A curved arm swings this cutting edge round a tree trunk, and the trunk is then pulled through it lengthwise to strip its branches.

- Trunks are up to 550 mm thick and are fed both ways, so it must cut in both.
- The arm backs it from outside: its seat has a radius of 280 mm over 81°, then runs on straight for about 55 mm.
- A second, opposite knife works on the next level, 109 mm away along the trunk. The two cross when closed and must not touch.
- The free end has to slip between trunk and bark litter, and past branches.
- A branch of 80 mm loads an edge with 36.5 kN along the trunk.
- Sand and bark grind it all day. It must be replaceable on the arm by a workshop.
- 600 a year.

Wear from sand and bark decides the material: wear steel of 450 HB, 10 mm thick, laser-cut and rolled. The inside radius is 270 mm, close to the 275 mm of the largest trunk, and the outside then meets the arm's 280 mm seat.

The blade is 104 mm wide, so it passes the opposite one with 5 mm between them. Top and bottom edges are both ground at 30°, from the outside, so the cutting line lies against the trunk in either feed direction. A 1 mm land keeps the edge from chipping. Between the bevels, 73 mm of full thickness remain on the outer face for the weld to the arm.

Beyond the curve a flat tip runs on for 125 mm and narrows to 26 mm, with ground edges, so it pushes past branches. Its last part stands free of the arm, which is the price of a slim point. A worn blade is cut off and a new one welded on.

The part in FreeCAD (millimetres):

```python
"""Upper blade."""

import math
import FreeCAD as App
import Part
from FreeCAD import Vector

SIDES = (-1, 1)  # lower and upper edge
EDGE_ANGLE, EDGE_LAND = 30, 1  # all knives
BLADE_T = 10
centre, radius, root, end = (-63, -335), 270, 62, -19
tip, width, point = 125, 104, 26


def tan(angle):
    return math.tan(math.radians(angle))


def outline(points):
    """A face through corners."""
    return Part.Face(Part.makePolygon([*points, points[0]]))


def tip_edge(s):
    """The plane across the upper or lower edge of a blade's tip: x through the plate, y away from it."""
    along = Vector(0, -tip, s * (point - width) / 2)
    x_dir, z_dir = Vector(1, 0, 0), along * s
    return App.Placement(Vector(radius, 0, s * width / 2) + along * 0.5,
                         App.Rotation(x_dir, z_dir.cross(x_dir), z_dir, "XZY"))


GROUND_OFF = [(EDGE_LAND - 5 * tan(EDGE_ANGLE), 5), (EDGE_LAND + 30 * tan(EDGE_ANGLE), -30), (EDGE_LAND + 30 * tan(EDGE_ANGLE), 5)]

# Drawn about the axis of the roll, with the roll ending on +x and the flat tip going on along -y
r, half, bevel = radius, width / 2, (BLADE_T - EDGE_LAND) / tan(EDGE_ANGLE)
section = outline([Vector(x, 0, z) for x, z in [(r, -half), (r + EDGE_LAND, -half), (r + BLADE_T, bevel - half),
                                                (r + BLADE_T, half - bevel), (r + EDGE_LAND, half), (r, half)]])
roll = section.revolve(Vector(0, 0, 0), Vector(0, 0, 1), root - end)

blade_tip = outline([Vector(r, 0, -half), Vector(r, -tip, -point / 2),
                     Vector(r, -tip, point / 2), Vector(r, 0, half)]).extrude(Vector(BLADE_T, 0, 0))
corners = [e for e in blade_tip.Edges if e.CenterOfMass.y < 0.01 - tip and e.BoundBox.XLength > 1]
blade_tip = blade_tip.makeFillet(point / 2, corners)

plate = roll.fuse(blade_tip)
for s in SIDES:
    ground_off = outline([Vector(x, y, -tip) for x, y in GROUND_OFF]).extrude(Vector(0, 0, 2 * tip))
    plate = plate.cut(ground_off.transformed(tip_edge(s).toMatrix()))
plate = plate.removeSplitter()

place = App.Placement(Vector(*centre, 0), App.Rotation(Vector(0, 0, 1), end))
result = plate.transformed(place.toMatrix())
Part.show(result)
```
